- Soft stop that rides on the piston rod of an air cylinder and ends its outward stroke.
- Datum: top of a flat steel disc, 15.5 mm in diameter, fixed to the rod.
- Rod diameter 7.97 mm. The stop must stay on the disc while moving at 500 mm/s, with no other fixing.
- Surrounding bore: 16 mm, which the stop must not rub.
- It meets a flat cover with an 8.7 mm opening round the rod. Contact is to begin 2.5 mm above the datum, which fixes the stroke.
- Load 201 N at 10 bar; 302 N at 15 bar proof.
- Air must get between stop and cover when the piston reverses.
- Grease present; 0 to 50 °C.
- Needed: 5,000 a year.

The ring holds itself: its 7.5 mm hole is stretched over the 7.97 mm rod. A foot 15 mm in diameter and 1.3 mm high steadies it on the disc and, once stretched, still leaves about 0.4 mm a side to the bore.

Above the foot the ring narrows to 14 mm, so it has room to bulge when pressed. Its top has a 0.3 mm bevel. Between that and the cover's opening, less the slot, about 77 mm² touch, so 201 N gives 2.6 MPa. I choose NBR at 90 Shore A, which carries this and stands the grease.

Height is the 2.5 mm that the stroke requires. A slot 1 mm wide and 0.5 mm deep runs across the top and lets air onto the covered face for the return stroke.

Compression moulding suits the shape, which has no undercut.

The model, in build123d:

```python
"""Rod cushion."""

from build123d import *

BORE = 16
ROD_D = 8
CUSHION_D, CUSHION_H, CUSHION_GRIP, CUSHION_BEVEL = 14, 2.5, 0.5, 0.3
CUSHION_FOOT_D, CUSHION_FOOT_H = 15, 1.3        # steadies the cushion on the steel disc
CUSHION_SLOT = (1, 0.5)                         # lets air onto the face that a cushion covers
UP = (Align.CENTER, Align.CENTER, Align.MIN)
DOWN = (Align.CENTER, Align.CENTER, Align.MAX)

with BuildPart() as cushion:
    Cylinder(CUSHION_D / 2, CUSHION_H, align=UP)
    chamfer(cushion.edges().sort_by(Axis.Z)[-1], CUSHION_BEVEL)
    Cylinder(CUSHION_FOOT_D / 2, CUSHION_FOOT_H, align=UP)
    Hole((ROD_D - CUSHION_GRIP) / 2)
    with Locations((0, 0, CUSHION_H)):
        Box(BORE, *CUSHION_SLOT, align=DOWN, mode=Mode.SUBTRACT)

result = cushion.part
```
